- Closes the servo opening under a seaplane drone's starboard wing and carries the aileron servo, so that both come out together.
- Datum: servo output axis, which runs spanwise about 15 mm above the wing's lower surface, in the plane of the servo arm.
- Wing skin: cambered (NACA 4413, chord 264 mm at the arm, with the servo's axis 52% back and the servo tipped 3 degrees from the chord, front up), window 58.6 x 74.6 mm, from 12.3 mm inboard to 46.3 mm outboard and from 44.3 mm ahead to 30.3 mm aft. A ledge lies 1.1 mm under the outer surface and reaches 4.3 mm in from the window's edge, with 6 mm bosses round its screws.
- Four 2.2 mm screws into that ledge, 7.5 mm inboard and 41.5 mm outboard, 39.5 mm ahead and 25.5 mm aft.
- Servo: lugs bear 12.5 mm outboard, with screws 34 mm ahead and 14 mm aft, 5 mm above and below the axis.
- Arm: 2.5 mm thick, 7 mm wide, 26 mm long to the link's pin, pointing down through the cover, 20 degrees each way.
- Load: up to 82 N fore and aft at the arm's end, 4 mm inboard of the arm's middle.
- Salt spray. 20 a year.

The cover has to be flush with a curved wing and hold a servo on its side. A formed sheet would need brackets, so I print plate and posts as one piece in PA12.

The plate is 58 x 74 mm, 1.1 mm thick where it lies on the ledge and 2.5 mm inside it. It follows the wing's surface and fills the window with 0.3 mm all round.

Two posts stand where the lugs are, 48 mm apart, each 8 mm along the span and 7 mm fore and aft. Sharing 82 N, each takes 41 N, at 16 mm above the plate in front and 11 mm aft. The front one is worse: 41 × 16 / 65 mm³ = 10 MPa. The load's 17 mm offset from the lugs adds about 6 MPa sideways, and the sum is well inside what nylon bears. The lug screws cut into 1.7 mm pilot holes.

At 1.1 mm all over, the plate would be the weak spot. The arm's end pulls about 11 mm below it, and 82 N × 11 mm tips servo and posts. With 65 mm between the front and aft screws, that puts 14 N on one pair, 7 N each. A screw sits 20 mm from the post's side, so a strip of such plate about 20 mm wide would see 7 × 20 / 4 mm³ = 35 MPa. Nylon gives way at about 45 MPa, and sooner in hot sun. So the plate is 2.5 mm thick inside the ledge. That brings the strip to 7 MPa and still clears the servo by over 1 mm. The thick part stops 0.5 mm short of the ledge and of the screws' bosses. Beside a boss the plate is still thin, but there the screw's 7 N has only 3.5 mm of leverage: on a strip 8 mm wide, 7 × 3.5 / 1.6 mm³ = 15 MPa.

The arm needs a slot. At 4.5 mm wide it clears the arm by 1 mm a side. At 32 mm long it leaves room beyond the 20 degrees, where the arm sweeps about 18 mm at the skin. Water that gets in there can leave the same way.

The model, in CadQuery:

```python
"""Starboard servo cover, in its place in the wing: x runs to port from the aircraft's middle, y aft from 30% of the chord, z up from the chord plane.
The servo's output axis meets the arm's middle plane at (-883.5, 59, 10.1); outboard is -x."""

import math
import cadquery as cq

BOND = 0.1  # glue line on a face
PYLON_X = 400
HEAD_HALF = 24
SKIN, TRAILING = 1, 0.7  # TRAILING: half the trailing edge's thickness
X0, X1, ROOT, TIP, THICK, CAMBER = PYLON_X + HEAD_HALF, 1500, 290, 230, 0.13, 0.04  # the outer panel
HINGE = 0.75
LINK_X, ROD, TILT = 885, 60, 3  # the aileron's linkage
SERVO_LUGS = [(y, z) for y in (-34, 14) for z in (-5, 5)]  # standard servo, 48 x 10
SERVO_COVER, COVER_SCREWS = (-12, 46, -44, 30), [(x, y) for x in (-7.5, 41.5) for y in (-39.5, 25.5)]
PLATE_T, PLATE_INSET, BOSS_CLEAR = 2.5, 4.5, 3.5  # the plate inside the ledge: thickness, distance from the cover's edge, radius left free round each screw's boss


def spread(a, b, count):
    return [a + (b - a) * k / (count - 1) for k in range(count)]


def chord(x):
    return ROOT + (TIP - ROOT) * (x - X0) / (X1 - X0)


def foil_point(x, u, side, depth=0):
    """At the share u of the chord, on the upper (1) or lower (-1) side or the mean line (0), depth under the skin."""
    def skin(s):
        t, c = s * s, chord(x)
        half = 5 * THICK * c * (0.2969 * s - 0.126 * t - 0.3516 * t ** 2 + 0.2843 * t ** 3 - 0.1036 * t ** 4) + TRAILING * t
        mean = CAMBER * c * (1 - ((t - 0.4) / (0.4 if t < 0.4 else 0.6)) ** 2)
        return cq.Vector(x, (t - 0.3) * c, mean + side * half)
    s = math.sqrt(u)
    if not depth:
        return skin(s)
    return skin(s) + (skin(s + 1e-4) - skin(s - 1e-4)).normalized().cross(cq.Vector(side * depth, 0, 0))


def foil_edge(x, side, depth, u0=0, u1=1):
    spots = spread(math.sqrt(u0), math.sqrt(u1), 19)
    return cq.Edge.makeSpline([foil_point(x, s * s, side, depth) for s in spots], parameters=spots)


def between(first, second):
    """The closed outline between two curves that run the same way."""
    ends = [(first.endPoint(), second.endPoint()), (first.startPoint(), second.startPoint())]
    lines = [[cq.Edge.makeLine(a, b)] if (a - b).Length > 1e-4 else [] for a, b in ends]
    return cq.Wire.assembleEdges([first, *lines[0], second, *lines[1]])


def foil_body(x0, x1, depth=0, u1=1):
    return cq.Solid.makeLoft([between(*(foil_edge(x, side, depth, 0, u1) for side in (1, -1))) for x in (x0, x1)], True)


def foil_layer(side, x0, x1, outer, inner, u0=0, u1=1):
    return cq.Solid.makeLoft([between(*(foil_edge(x, side, d, u0, u1) for d in (outer, inner))) for x in (x0, x1)], True)


def on_skin(x, y, side):
    """The place on the skin there, with z along the outward normal."""
    u = y / chord(x) + 0.3
    here = foil_point(x, u, side)
    return cq.Plane(origin=here, normal=here - foil_point(x, u, side, 1))


def hinge_point(x):
    return foil_point(x, HINGE, 0)


def hinge_frame(x):
    """On the hinge line, with x along it and z up."""
    way = (hinge_point(x + 1) - hinge_point(x)).normalized()
    return cq.Location(cq.Plane(hinge_point(x), way, way.cross(cq.Vector(0, 1, 0))))


def horn_frame():
    return hinge_frame(LINK_X) * cq.Location((0, 0, 0), (1, 0, 0), -TILT)


def servo_frame():
    return horn_frame() * cq.Location((0, -ROD, 0))


def cover_block(grow=0):
    """The servo's cover seen from above, drawn right through the wing."""
    (x0, x1, y0, y1), frame = SERVO_COVER, cq.Plane(servo_frame())
    plan = cq.Plane((frame.origin.x, frame.origin.y, 0), (frame.xDir.x, frame.xDir.y, 0), (0, 0, 1))
    return (
        cq.Workplane(plan)
        .center((x0 + x1) / 2, (y0 + y1) / 2)
        .rect(x1 - x0 + 2 * grow, y1 - y0 + 2 * grow)
        .extrude(60, both=True)
        .edges("|Z")
        .fillet(max(5 + grow, 2))
    )


def cover_screws():
    places = [(servo_frame() * cq.Location((x, y, 0))).toTuple()[0] for x, y in COVER_SCREWS]
    return [on_skin(x, y, -1) for x, y, _ in places]


def cover_layer(outer, inner, grow):
    layer = foil_layer(-1, LINK_X - 30, LINK_X + 70, outer, inner, 0.12, 0.72)
    return cq.Workplane(obj=layer).intersect(cover_block(grow))


def servo_cover():
    """Carries the servo on two posts"""
    servo = cq.Plane(servo_frame())
    lug_face = cq.Plane(servo_frame() * cq.Location(cq.Plane((12.5, 0, 0), (0, 1, 0), (1, 0, 0))))

    cover = cover_layer(0.5, PLATE_T, -PLATE_INSET)  # the thick part, inside the ledge
    for place in cover_screws():
        cover = cover.cut(cq.Workplane(place).circle(BOSS_CLEAR).extrude(5, both=True))  # room for the ledge's bosses
    cover = cover.union(cover_layer(0, SKIN + BOND, 0))

    posts = (
        cq.Workplane(servo)
        .workplane(offset=-22)
        .pushPoints([(16.5, y) for y in (-34, 14)])
        .rect(8, 7)
        .extrude(30.5)
        .intersect(cq.Workplane(obj=foil_body(LINK_X - 30, LINK_X + 70, 0.4, 0.9)))
    )
    cover = (
        cover.union(posts)
        .cut(cq.Workplane(lug_face).pushPoints(SERVO_LUGS).circle(0.85).extrude(9))
        .cut(cq.Workplane(servo).workplane(offset=-14).box(4.5, 32, 14))
    )
    for place in cover_screws():
        cover = cover.cut(cq.Workplane(place).circle(1.25).extrude(3, both=True))
    return cover


port_piece = servo_cover()

result = port_piece.mirror("YZ")
```
